A right-angle gearmotor drives the lift chain of a mobile robot. It needs a support that holds it over the chain, with its output pointing down.

Datum: output axis, at the top of two pads on the chassis floor; x forward, y across.
- Pads: 104 mm long in x, 30 mm wide, centred at y = ±98, with M6 threads at x = ±45.
- Gearmotor face: 36.9 mm above the pads, 90 mm square, 60 mm spigot, M6 threads at (±36, ±36).
- Sprocket hub below it: 40 mm diameter, top 24.2 mm above the pads.
- Chain: centred 1.9 mm above the pads, leaving forwards on both sides. At x = 52 its outer edges are at y = ±58.4, and it spreads at 26 degrees.
- Loads: 27 N m of output torque, 1040 N of chain pull, and a 3.5 kg motor overhanging sideways.

The chain must leave under the gearmotor, so a solid block is out. A hat-shaped bridge leaves the front and rear open. One piece of 4.76 mm S235, laser-cut and bent four times, gives top, legs and feet.

The legs' outer faces are at y = ±70. Inside they leave 130.5 mm, which clears the chain by 6.8 mm at the front edge. The 104 mm length matches the pads; 20 mm more in front would run a leg into the spreading chain.

Between the bends the top is flat for 118 mm, so the 90 mm gearmotor face seats fully. A 60.3 mm hole centres the spigot, and four 6.6 mm holes take screws from below. These go in on the bench, before the bridge is fitted.

The feet reach y = ±110 and are screwed down at (±45, ±98), wide apart to hold the motor's overhang. The bridge is zinc plated.

The part in build123d (millimetres):

```python
"""Motor bridge. Holds the lift reducer over the chain"""

from build123d import *

PLATE, PLATE_R = 4.76, 6.35
WEB = 6.35
CLEAR = {3: 3.4, 4: 4.5, 5: 5.5, 6: 6.6, 8: 9, 10: 11}
BASE_Z = 27
BASE_TOP = BASE_Z + PLATE
BOSS_PLAY = 0.3
REDUCER_SPIGOT = 60
REDUCER_BOLT = 36
BRIDGE_Z = 75
BRIDGE_L = 104
BRIDGE_Y = 70
BRIDGE_FOOT_Y = 110
BRIDGE_SCREWS = (90, 196)


def strip(points, thick, radius):
    """Section of a bent sheet along its middle line; radius is the inside one."""
    with BuildSketch() as section:
        with BuildLine():
            FilletPolyline(*points, radius=radius + thick / 2)
        trace(line_width=thick)
    return section.sketch


y, top = BRIDGE_Y - PLATE / 2, BRIDGE_Z - BASE_TOP - WEB - PLATE / 2
with BuildPart() as bridge:
    extrude(Plane.YZ * strip([(-BRIDGE_FOOT_Y, PLATE / 2), (-y, PLATE / 2), (-y, top), (y, top), (y, PLATE / 2), (BRIDGE_FOOT_Y, PLATE / 2)], PLATE, PLATE_R), BRIDGE_L / 2, both=True)
    Hole((REDUCER_SPIGOT + BOSS_PLAY) / 2)
    with GridLocations(2 * REDUCER_BOLT, 2 * REDUCER_BOLT, 2, 2):
        Hole(CLEAR[6] / 2)
    with GridLocations(*BRIDGE_SCREWS, 2, 2):
        Hole(CLEAR[6] / 2)

result = bridge.part
```
